- Push key beside a small display on a rack unit's front. Four per unit, 16,000 a year.
- Datum: top of the switch's button, z outward.
- Switch below: round button 3.5 mm across, free down to z -3.5; body 6 x 6 mm, top at z -3.5. It travels 0.25 mm at 1.6 N and returns the key by itself.
- Front panel: outer face z 0.4, inner face z -1.8, with an opening 12.5 mm square, corners 2.2 mm.
- Beside each key a screw boss 4.7 mm across runs from the panel's inner face to the circuit board. Its axis is 9 mm from the key's middle along x and 2.75 mm along y.
- The key goes on from the front of the circuit board, before the panel is fitted over it.
- It must not come out through the panel if someone picks at it, must not jam when pressed at a corner, and should be found by touch.
- Indoors, 0-45 °C, fingers only.

The opening sets the size: 12 mm square leaves 0.25 mm all round. The top stands at z 1.2, which is 0.8 mm proud of the panel, so a finger finds it and can still press the full 0.25 mm.

I mould it in flame-retardant PC-ABS as a hollow cap with walls of about 1.2 mm. In the middle a hub with a 3.42 mm bore grips the 3.5 mm button. A slit lets the hub spring open by the 0.08 mm difference, so no glue is needed.

Two ears widen the skirt to 13.8 mm, more than the opening, and lie 0.5 mm behind the panel. They keep the key in if it is pulled off its button. They are only 2 mm wide because of the panel's screw boss: at 3 mm the corner of one ear would pass it by only 0.1 mm, less than the 0.25 mm round the key, and could rub there. At 2 mm it clears the boss by about 0.4 mm. The skirt ends at z -3.1 and is wider inside than the switch's body, so only the hub could meet the body. The hub ends at z -2.6, and when pressed it still clears the body by 0.65 mm.

CAD program (CadQuery, mm):

```python
"""Key."""

import cadquery as cq

DRAFT = 0.5
KEY = 12
KEY_SKIRT = 3.1


def patch(size, radius):
    return cq.Sketch().rect(size, size).vertices().fillet(radius)


def drafted(sketch, start, end):
    """Extrudes a sketch from one height up to another, narrowing as it goes."""
    return cq.Workplane("XY", origin=(0, 0, start)).placeSketch(sketch).extrude(end - start, taper=DRAFT)


# z = 0 on the switch's button
key = drafted(patch(KEY, 2), -KEY_SKIRT, 1.2).faces(">Z").edges().fillet(0.5)

# ears behind the bezel, narrow enough to clear its screw bosses
ears = (
    cq.Workplane("XY", origin=(0, 0, -KEY_SKIRT))
    .rect(KEY + 1.8, 2)
    .extrude(KEY_SKIRT - 2.3)
)
key = key.union(ears).cut(drafted(patch(KEY - 2.4, 0.8), -KEY_SKIRT, 0))

# the slit hub springs on the button
hub = (
    cq.Workplane("XY", origin=(0, 0, -2.6))
    .circle(5.6 / 2)
    .circle(3.42 / 2)
    .extrude(2.6)
    .cut(cq.Workplane("XY", origin=(0, 0, -2.6)).rect(6, 1).extrude(2.6))
)

result = key.union(hub)
```
